The left elevator is a foam wedge 490 long and 62 deep from hinge line to trailing edge, with skins top and bottom. This note covers the lower skin, to which the control horn is glued.

Datum: the hinge line at mid-length, x forward, y outward. The foam's lower face is flat. Its nose is bevelled back to x −4.4 so that the elevator can swing 25° each way. The foam ends at x −53, and from there the two skins run on alone to meet at the trailing edge.

The horn has a foot of 22×24 and two 3 mm pegs, which go through the skin into the foam at x −11.5, y −184.5 and −200.5. A stalled servo pushes on the horn with 83 N, 17 above the skin.

Weight behind the hinge invites flutter, so keep it light. Outdoor use, −20 to +40 °C; 60 a year.

Because the foam's face is flat, the skin needs no forming. I cut it by laser from 0.5 mm ABS sheet and paint it. Its volume, 490 × 58 × 0.5 mm, weighs about 15 g.

It covers the face from the end of the nose bevel to the trailing edge, 57.8 mm along the slope. Ahead of that line it would stand in the way of the elevator's swing.

The horn's foot spreads the servo's push over 528 mm² of glue, so 83 N is 0.16 MPa in shear. Its tipping, 83 N × 17 mm, adds up to 0.7 MPa at the foot's ends, which the pegs help to take into the foam.

The two peg holes are 3.5 mm, 0.25 mm clear all round. The pegs then locate in the foam alone, and the skin cannot force them out of line.

The part in OpenSCAD (millimetres):

```openscad
// Left elevator horn facing, drawn flat: z = 0 is its outer, lower face, x runs forward along the slope, and the origin lies 6.2 below the hinge line.

$fn = 96;

// Tailplane stations: span and trailing edge
TAIL_ROOT = [66, -1494];
TAIL_TIP = [553, -1451];
TAIL_FLANK = 5.2;
TAIL_CONTROL = 62;
ELEVATOR_Y = [68, 556];
ELEVATOR_SERVO = -176;
SHOULDER = 4.4;
FACING = 0.5;
HORN_X = -11.5;
HORN_PEGS = [-12, 4];
HORN_PEG = 3;  // diameter
COVER_Y = -20.5;

eps = 0.1;

// Sweep of the hinge line, and the half angle between the flanks across it
sweep = atan((TAIL_TIP[1] - TAIL_ROOT[1]) / (TAIL_TIP[0] - TAIL_ROOT[0]));
angle = atan(tan(TAIL_FLANK) / cos(sweep));
length = round((ELEVATOR_Y[1] - ELEVATOR_Y[0]) / cos(sweep));

module facing() {
    front = -SHOULDER / cos(angle);
    back = -TAIL_CONTROL / cos(angle);
    difference() {
        translate([back, -length / 2, 0])
            cube([front - back, length, FACING]);
        for (y = HORN_PEGS)
            translate([HORN_X, ELEVATOR_SERVO + COVER_Y - y, -eps])
                cylinder(d = HORN_PEG + 0.5, h = FACING + 2 * eps);
    }
}

facing();
```
